Three infrared distance sensors look outward, level, from the edge of a robot's round deck. Each needs its own holder. Origin at the holder's fixing point on the deck's underside, x outward, z up, in mm.

- Deck: 5 thick, with one M3 screw at the origin. Its rim is 7.5 further out.
- Sensor: 3.5 g, back face upright at x 10, middle at z −9. Two 3.2 holes lie 37 apart on a level line, in round ears of 7.5.
- The sensor's socket rises from 2 in front of its back face, and its plug goes in from above, outside the rim.
- The sensor's direction is set by hand at assembly.
- Fifteen a year, for dry indoor use.

With 3.5 g to carry, stiffness is no problem, so the aim is one cheap piece. I laser-cut a T from 2 mm 5052 sheet and bend it once.

The T's stem is a tongue, 10 wide, that lies under the deck and ends 5 behind the screw. It turns down so that its outer face stands at x 10. That puts the sensor's back 2.5 outside the rim, and the plug passes the deck freely.

The bar is 8 high with round ends, just larger than the sensor's ears, and has two 3.4 holes 37 apart. Its top edge lies at z −5. The bend, with an inside radius of 2, ends at −4, so the bar stays flat.

One screw lets the technician turn the bracket to its direction before tightening. The price is that a hard knock can turn it too, and it must then be aimed again.

The part in CadQuery (millimetres):

```python
"""Sensor bracket. The origin is the screw hole, under the deck; x points outward."""

import cadquery as cq

M3_CLEAR = 3.4
SHEET = 2
BRACKET_R = 2
SENSOR_OUT = 10
SENSOR_DROP = 9
SENSOR_HOLES = 37
SENSOR_TONGUE_W, SENSOR_TONGUE_BACK, SENSOR_BAR_H = 10, 5, 8

bar_z = -SENSOR_DROP
bend_r = 2 * SHEET  # outside of the bend; the inside radius is SHEET

bracket = (
    cq.Workplane("XZ")
    .moveTo(SENSOR_OUT, bar_z)
    .lineTo(SENSOR_OUT, -bend_r)
    .tangentArcPoint((SENSOR_OUT - bend_r, 0), relative=False)
    .lineTo(-SENSOR_TONGUE_BACK, 0)
    .lineTo(-SENSOR_TONGUE_BACK, -SHEET)
    .lineTo(SENSOR_OUT - bend_r, -SHEET)
    .tangentArcPoint((SENSOR_OUT - SHEET, -bend_r), relative=False)
    .lineTo(SENSOR_OUT - SHEET, bar_z)
    .close()
    .extrude(SENSOR_TONGUE_W / 2, both=True)
    .edges("|Z")
    .edges("<X")
    .fillet(BRACKET_R)
    .faces(">Z")
    .workplane(origin=(0, 0, 0))
    .hole(M3_CLEAR, SHEET)
)

bar = (
    cq.Workplane("YZ", origin=(SENSOR_OUT, 0, bar_z))
    .slot2D(SENSOR_HOLES + SENSOR_BAR_H, SENSOR_BAR_H)
    .rarray(SENSOR_HOLES, 1, 2, 1)
    .circle(M3_CLEAR / 2)
    .extrude(-SHEET)
)

result = bracket.union(bar)
```
